- The fixed back of a case in which a glass calibration flat is kept. It carries both the flat and the removable case.
- Datum: its centre, on the inner face; x to the right, z up.
- Flat: 152.4 mm square, 6.35 mm thick, 0.33 kg, upright and centred. It stands in four plastic spools with 8.04 mm spigots, 2.5 mm long, and M3 screws, at (±44, −81.4) and (±81.7, 40).
- Case: 335 × 302 mm, with M4 threads in its rim at (±148, ±132). It weighs 6.2 kg with its fittings, centred 72 mm in front.
- Two square posts stand behind, with M5 screws coming through them at x −123 and −63, z −134 and −94.
- Clean room, 21 °C.
- 12 a year.

The spools decide where the glass stands, so the lid is a flat plate with accurate bores: ground 6061-T6, 6.35 mm thick, milled to the case's outline with 25 mm corners.

Each spool sits in an 8.0 mm bore, 2.8 mm deep. The spigot is 0.04 mm larger, so the press fit locates it and the M3 screw only holds it. Under the bore 3.5 mm of thread remains, enough for a plastic spool.

The posts' M5 screws thread straight into the plate, 1.27 diameters deep. The case's 61 N at 72 mm makes 4.4 N m; over rows 40 mm apart that is 55 N of pull on each screw of a pair. The posts stand 93 mm off centre, which adds up to 70 N across a screw. These threads carry both easily.

The case's M4 screws pass through plain holes from behind, so the case comes off while lid and flat stay put.

The model, in build123d:

```python
"""Calibration lid. The brief's datum, the centre of the inner face, lies here at (0, 85, 0); that face looks toward -y, where flat and case are."""

import math
from collections import namedtuple
from functools import cache
from build123d import *

X, Y, Z = Vector(1, 0, 0), Vector(0, 1, 0), Vector(0, 0, 1)
CUT = Mode.SUBTRACT
Thread = namedtuple("Thread", "pitch clear head sink key depth")
METRIC = {
    2.5: Thread(0.45, 2.9, 4.5, 5.5, 2, 6), 3: Thread(0.5, 3.4, 5.5, 6.35, 2.5, 8), 4: Thread(0.7, 4.5, 7, 8, 3, 10), 5: Thread(0.8, 5.5, 8.5, 9.5, 4, 12),
    6: Thread(1, 6.6, 10, 11, 5, 15), 8: Thread(1.25, 9, 13, 15, 6, 19), 10: Thread(1.5, 11, 16, 18, 8, 23),
    12: Thread(1.75, 13.5, 18, 20, 10, 26), 16: Thread(2, 17.5, 24, 26, 14, 30),
}
LEAD = 0.5  # lead-in chamfers
SPIGOT = 8
SPIGOT_LONG = 2.5


def at_y(y, points):
    return [Vector(a, y, b) for a, b in points]


def corners(da, db, a=0, b=0):
    return [(a + i * da, b + j * db) for i in (-1, 1) for j in (-1, 1)]


def facing(point, way):
    return Plane(Vector(point), z_dir=way).location


def outline(*points):
    """A closed outline through (a, b) or (a, b, corner radius)."""
    nodes = []
    for k, p in enumerate(points):
        here = Vector(*p[:2])
        if len(p) < 3 or not p[2]:
            nodes.append([here])
            continue
        back, on = ((Vector(*q[:2]) - here).normalized() for q in (points[k - 1], points[(k + 1) % len(points)]))
        half = math.acos(back.dot(on)) / 2
        reach, sag = p[2] / math.tan(half), p[2] / math.sin(half) - p[2]
        nodes.append([here + back * reach, here + (back + on).normalized() * sag, here + on * reach])
    with BuildSketch() as sketch:
        with BuildLine():
            for node, after in zip(nodes, nodes[1:] + nodes[:1]):
                if len(node) == 3:
                    ThreePointArc(*node)
                if (node[-1] - after[0]).length > 1e-6:
                    Line(node[-1], after[0])
        make_face()
    return sketch.sketch


def rect(a0, a1, b0, b1, r=0):
    (a0, a1), (b0, b1) = sorted((a0, a1)), sorted((b0, b1))
    return outline((a0, b0, r), (a1, b0, r), (a1, b1, r), (a0, b1, r))


def centred(width, height, r=0, a=0, b=0):
    return rect(a - width / 2, a + width / 2, b - height / 2, b + height / 2, r)


def across(axis, at):
    """The plane square to an axis; its sketch axes are y z, x z or x y."""
    return Plane.YZ.offset(at) if axis == X else Plane.XZ.offset(-at) if axis == Y else Plane.XY.offset(at)


def prism(sketch, axis, start, end, mode=Mode.ADD):
    extrude(across(axis, min(start, end)) * sketch, amount=abs(end - start), dir=axis, mode=mode)


def turned(profile, points=((0, 0, 0),), way=Z, mode=Mode.ADD):
    """Revolves a (radius, height) profile about way, at each point."""
    solid = Solid.revolve((Plane.XZ * outline(*profile)).faces()[0], 360, Axis.Z)
    add([solid.moved(facing(p, way)) for p in points], mode=mode)


def ring(bore, d, z0, z1):
    return [(bore / 2, z0), (d / 2, z0), (d / 2, z1), (bore / 2, z1)]


def holes(points, way, d, depth):
    """Through holes or flat recesses; way points out of the face that they start on."""
    turned(ring(0, d, -depth, 0), points, way, CUT)


def seats(points, way, d, depth):
    """Bores with a lead-in."""
    turned([(0, 0), (0, -depth), (d / 2, -depth), (d / 2, -LEAD), (d / 2 + LEAD, 0)], points, way, CUT)


def spigot_seats(points, way):
    seats(points, way, SPIGOT, SPIGOT_LONG + 0.3)


def clearance(points, way, size, depth, sink=0):
    """Holes for screws, counterbored by sink."""
    hole, bore = METRIC[size].clear / 2, METRIC[size].sink / 2
    turned([(0, 0), (0, -depth), (hole, -depth), *([(hole, -sink), (bore, -sink), (bore, 0)] if sink else [(hole, 0)])], points, way, CUT)


MASK, MASK_THICK = 152.4, 6.35  # SEMI P1 6025 substrate
TIP_ROOT = 3.5
TIP_X = MASK / 2 + MASK_THICK / 2 - 1.5 + TIP_ROOT
CASE = (335, 302)
CASE_AT = Vector(-367, 1400, 1109)
CASE_DEEP = 85
CASE_LID = 6.35
CASE_LID_SCREWS = corners(148, 132)
CASE_SPOOLS = [(-44, -TIP_X), (44, -TIP_X), (-TIP_X - 0.3, 40), (TIP_X + 0.3, 40)]
CASE_POSTS_X = (-490, -430)
CASE_POST_SCREWS = (975, 1015)


def case_post_screws():
    return [(x - CASE_AT.X, z - CASE_AT.Z) for x in CASE_POSTS_X for z in CASE_POST_SCREWS]


@cache
def make_calibration_lid():
    with BuildPart() as lid:
        prism(centred(*CASE, 25), Y, CASE_DEEP, CASE_DEEP + CASE_LID)
        clearance(at_y(CASE_DEEP, CASE_LID_SCREWS), -Y, 4, CASE_LID)
        holes(at_y(CASE_DEEP, case_post_screws()), -Y, 5, CASE_LID)
        spigot_seats(at_y(CASE_DEEP, CASE_SPOOLS), -Y)
        holes(at_y(CASE_DEEP, CASE_SPOOLS), -Y, 3, CASE_LID)
    return lid.part


result = make_calibration_lid()
```
